A tablet, 180 x 240 mm and 480 g, is held in a frame on the wall of a driving robot. Behind it lies a metal mounting plate, with a gap of 2.7 mm. Fill that gap so that the tablet can't rattle and stays pressed against the frame's front rim. Four M4 button heads, 7.6 mm across and 2.2 mm high, stand in the gap on a 75 mm square round the plate's middle. The plate is solid over a band 172 mm wide and 120 mm high about the same centre. Indoors, 200 a year.

A rattle-free fit needs something that stays squeezed, whatever the tolerances of tablet and frame. Soft foam does this with little force on the glass. I take 4 mm sheet, which the 2.7 mm gap squeezes by about a third. It must be open-celled polyurethane with a hardness of 3 to 5 kPa at 40% squeeze: over the pad's 171 cm² that presses with less than 85 N. Closed-cell polyethylene is some ten times as stiff, and would push on the tablet with hundreds of newtons.

The pad is 160 x 110 mm with 8 mm corners. It stays on the solid band of the plate, 5 mm or more from every edge, and is large enough to spread the push over the middle of the tablet's back. It is cut flat by laser and glued to the plate, so it stays there when the tablet comes out.

Four 12 mm holes clear the screw heads by 2.2 mm all round. Without them the foam over each head would be crushed to half a millimetre and press on the tablet at four hard points.

The model, in build123d:

```python
"""Tablet pad."""

from functools import cache
from build123d import *

VESA = 75
PAD_FREE = 4


def grid(size, at=(0, 0)):
    """The two or four corners of a hole pattern."""
    return sorted({(at[0] + sx * size[0] / 2, at[1] + sy * size[1] / 2) for sx in (-1, 1) for sy in (-1, 1)})


def holes(d, spots, depth, plane=Plane.XY):
    """Holes that reach depth to both sides of the plane."""
    with Locations(plane), Locations(*spots):
        Cylinder(d / 2, 2 * depth, mode=Mode.SUBTRACT)


@cache
def make_tablet_pad():
    with BuildPart() as pad:
        with BuildSketch():
            RectangleRounded(160, 110, 8)
        extrude(amount=PAD_FREE)
        holes(12, grid((VESA, VESA)), 5)
    return pad.part


result = make_tablet_pad()
```
